- Driving gear in the hand-cranked gearbox of a meat mixer.
- Sits on a 12.03 mm shaft with a 4 x 4 x 14 parallel key, 2.5 mm deep in the shaft, and against a collar. There is 16.7 mm of length for it.
- Drives a gear of 46 teeth, module 1.5, pressure angle 20 degrees, 15 mm wide, at 48 mm centres. That gear's profile shift can still be matched to this one.
- A fixed hood of 37 mm bore surrounds it, open toward the gear.
- Torque: 10 N m in use, 29 N m at a jam, both ways.
- Packed in grease; some damp may get in.
- 2,000 a year.

Centres and module leave 18 teeth. With so few, the keyway comes close to the tooth roots, and that is the weak place.

I shift the profile outward by a quarter module, and the gear inward by the same, which keeps the centres at 48 mm. The root radius becomes 12 mm. Over the 1.8 mm deep keyway there is then a 4.2 mm rim, about 1.2 times the tooth's height; unshifted it would be 3.8. The keyway lies under a tooth, not a gap.

A jam loads the teeth with 29 / 0.0135 = 2150 N, or 2.15 kN. On 15 mm of shared width that bends the root to roughly 280 MPa, so the steel is case-hardened 16MnCr5.

It is turned, broached, hobbed and hardened, then ground in the bore to 12 mm for a 0.03 mm press fit that shares the torque with the key. The width is 16 mm, and the 30.75 mm tip diameter clears the hood.

CAD program (FreeCAD, mm):

```python
"""Pinion."""

from math import acos, cos, pi, radians, sin, tan
import FreeCAD as App
import Part
from FreeCAD import Vector

BREAK = 0.5
MODULE = 1.5
PINION_TEETH = 18
PRESSURE_ANGLE = 20
BACKLASH = 0.15
SHIFT = 0.25  # modules, out on the pinion and in on the gear, for a full rim over the pinion's keyway
PINION_BORE = 12
PINION_W = 16
PINION_KEY = (4, 2.5, 1.8)

teeth = PINION_TEETH
shift = SHIFT
width = PINION_W
bore = PINION_BORE
key = PINION_KEY

pitch_r = MODULE * teeth / 2
base_r, root_r, tip_r = pitch_r * cos(radians(PRESSURE_ANGLE)), pitch_r + (shift - 1.25) * MODULE, pitch_r + (shift + 1) * MODULE
gap_w = MODULE * (pi / 2 - 2 * shift * tan(radians(PRESSURE_ANGLE))) + BACKLASH


def involute(r):
    angle = acos(min(base_r / r, 1))
    return tan(angle) - angle


def flank(r, side):
    half_gap = gap_w / (2 * pitch_r) + involute(r) - involute(pitch_r)
    return Vector(r * cos(half_gap), side * r * sin(half_gap), 0)


def spline(points):
    curve = Part.BSplineCurve()
    curve.interpolate(points)
    return curve.toShape()


def upright_edges(shape):
    return [e for e in shape.Edges if abs(e.Vertexes[0].Z - e.Vertexes[-1].Z) > width / 2]


radii = [max(base_r, root_r + MODULE / 2), pitch_r - MODULE / 3, pitch_r, pitch_r + MODULE / 2, tip_r + BREAK]
outline = Part.Wire([
    spline([flank(r, -1) for r in radii]),
    Part.LineSegment(flank(radii[-1], -1), flank(radii[-1], 1)).toShape(),
    spline([flank(r, 1) for r in reversed(radii)]),
    Part.LineSegment(flank(radii[0], 1), flank(root_r, 1)).toShape(),
    Part.LineSegment(flank(root_r, 1), flank(root_r, -1)).toShape(),
    Part.LineSegment(flank(root_r, -1), flank(radii[0], -1)).toShape(),
])
gap = Part.Face(outline).extrude(Vector(0, 0, width))
root_edges = sorted(upright_edges(gap), key=lambda e: e.CenterOfMass.x)[:2]
gap = gap.makeFillet(0.3 * MODULE, root_edges)

keyway = Part.makeBox(bore / 2 + key[2], key[0], width, Vector(0, -key[0] / 2, 0))
keyway = keyway.makeFillet(BREAK, upright_edges(keyway))

part = Part.makeCylinder(tip_r, width).cut(Part.makeCylinder(bore / 2, width))
part = part.makeChamfer(BREAK, [e for e in part.Edges if isinstance(e.Curve, Part.Circle)])
# half a tooth round, so that the seams fall in a gap and in the keyway
part = part.rotated(Vector(0, 0, 0), Vector(0, 0, 1), 180 / teeth)
part = part.cut(keyway)
for i in range(teeth):
    part = part.cut(gap.rotated(Vector(0, 0, 0), Vector(0, 0, 1), (i + 0.5) * 360 / teeth))

result = part
Part.show(result)
```
